Inside a worm gearbox this vertical shaft takes torque from a bronze wheel down to a coupling, at 500 rpm in either direction, with 7.1 N·m in a crash. Heights are from the worm's axis: the wheel has a 12 mm bore with a 4 mm keyway and a hub from −9 to 9; ball bearings of 12 mm bore sit at −22 to −16 and 15 to 21, with a loose spacer between the upper one and the hub; seal lips for 12 mm run at −28 and 23; and the coupling's hub, 10 mm bore with a 3 mm keyway, spans −48.5 to −33. The driven screw ends at −51.5. It runs in grease, and 200 are needed a year.

Wheel, bearings and seals all want 12 mm, and the coupling 10 mm, so the shaft steps down once, at −32.5. It ends at −48.5, 3 mm above the screw.

Something must fix the wheel's height. A solid collar, 15.5 mm across, fills −16 to −9: the lower bearing stops against its underside and the wheel's hub stands on top. Everything else then slides on from the ends.

The weakest section is the 10 mm end, where the key seat is 1.8 mm deep. Taken as a round bar of 8.2 mm, 7.1 N·m gives about 66 MPa in torsion, which suits stainless 303 unhardened.

It is turned from both ends, then ground in one holding so that the seats share an axis. Run-outs 1 mm wide and 0.2 mm deep at both shoulders free the wheel's edge. A cone at the step opens the lower seal's lip as it goes on. Both key seats lie on the same side.

CAD program (CadQuery, mm):

```python
"""Output shaft."""

import cadquery as cq

BASE_T = 10
COLUMN_L = 915
COLUMN_TOP = BASE_T + COLUMN_L
END_D = 10
SCREW_TOP = 969.5
SEAT_FIT, UNDERCUT_W, UNDERCUT = 0.006, 1, 0.2  # ground journals are k5, with a run-out for the wheel at each shoulder
TOP_T = 19
TOP_Z = COLUMN_TOP + TOP_T
RISER_H = 48
RISER_Z = TOP_Z + RISER_H
PILOT_H = 3
DISCS_L = 3
HUB_KEY_W = 3
HUB_KEY_L = 12
HUB_KEY_FLOOR = END_D / 2 - 1.8
COUPLING_Z = SCREW_TOP + DISCS_L / 2
HUB_KEY_ZS = [COUPLING_Z + side * (DISCS_L / 2 + 2.5 + HUB_KEY_L / 2) for side in (-1, 1)]
BOX_W = 48
CAP_T = 5
HALF = BOX_W / 2
WORM_Z = RISER_Z + CAP_T + HALF
WHEEL_HUB_L = 18
SHAFT_D, COLLAR_D, WHEEL_SEATS, KEY_W, KEY_L, KEY_FLOOR = 12, 15.5, (-16, 15), 4, 14, 3.5
BOSS_H = 2.5
SHAFT_ZS = (COUPLING_Z + DISCS_L / 2 - WORM_Z, RISER_Z - PILOT_H - 0.5 - WORM_Z, HALF + BOSS_H + 0.5)  # lower end, step, top


def keyseat(floor, z, width, length):
    """A closed seat for a parallel key, on the +x side of a shaft along z."""
    return (
        cq.Workplane("YZ", origin=(floor, 0, z))
        .slot2D(length, width, 90)
        .extrude(width)
    )


r, (low, step, top) = (SHAFT_D + SEAT_FIT) / 2, SHAFT_ZS
undercut_r = SHAFT_D / 2 - UNDERCUT
collar_low, collar_top = WHEEL_SEATS[0], -WHEEL_HUB_L / 2

result = (
    cq.Workplane("XZ")
    .polyline([
        (0, low), (END_D / 2 - 0.5, low), (END_D / 2, low + 0.5), (END_D / 2, step),
        (r - 0.5, step), (r, step + 1.5),
        (r, collar_low - UNDERCUT_W), (undercut_r, collar_low - UNDERCUT_W), (undercut_r, collar_low),
        (COLLAR_D / 2, collar_low), (COLLAR_D / 2, collar_top),
        (undercut_r, collar_top), (undercut_r, collar_top + UNDERCUT_W), (r, collar_top + UNDERCUT_W),
        (r, top - 1), (r - 0.4, top), (0, top),
    ])
    .close()
    .revolve(360, (0, 0, 0), (0, 1, 0))
    .cut(keyseat(KEY_FLOOR, 0, KEY_W, KEY_L))
    .cut(keyseat(HUB_KEY_FLOOR, HUB_KEY_ZS[1] - WORM_Z, HUB_KEY_W, HUB_KEY_L))
)
```
